- An RF shield stands beside a susceptor lift, 33 mm off the lift's metal side plate. Two of these parts carry it and keep it electrically insulated from the plate.
- Datum: the plate's outer face. At each place an M4 screw comes through the plate and stands 7.8 mm out of the face.
- The shield is fixed with an M4 screw at the far end, on the same axis. The two axes are 32 mm apart.
- Each axis is 7.6 mm from the plate's rear edge.
- It carries nothing but the shield.
- Air up to 60 °C, in a cleanroom: no flaking.
- Two per lift, 600 a year.

The post has to be a spacer and an insulator at once, so the whole part is plastic, with no metal running through it. PEI insulates, stays stiff at 60 °C and needs no coating. At 600 a year a plain round part is turned from rod, without a mould.

It is 33.3 mm long, which sets the shield's distance. Each end has its own blind M4 thread, 9 mm deep, so the 7.8 mm of screw from the plate doesn't bottom. The pilot holes run to 10.75 mm and leave 11.8 mm of solid PEI between them, so the two screws can never meet.

At 9.5 mm diameter there is 2.75 mm of wall round each thread, and the post stays 2.85 mm inside the plate's edge. Both ends are the same, so it can't be fitted the wrong way round.

The model, in CadQuery:

```python
"""Post."""

import cadquery as cq

PITCH = {2.5: 0.45, 3: 0.5, 4: 0.7, 5: 0.8}
POST_D = 9.5
POST_L = 33.3
POST_THREAD = 9


def blind_tap(body, face, d, depth):
    """A thread, and its pilot hole 2.5 pitches deeper."""
    return (
        body.faces(face)
        .workplane(origin=(0, 0, 0))
        .cboreHole(d - PITCH[d], d, depth, depth + 2.5 * PITCH[d])
    )


post = cq.Workplane("XY").circle(POST_D / 2).extrude(POST_L).faces("<Z or >Z").chamfer(0.4)
post = blind_tap(post, "<Z", 4, POST_THREAD)
post = blind_tap(post, ">Z", 4, POST_THREAD)  # mate: M4 screws of the tool's shield

result = post
```
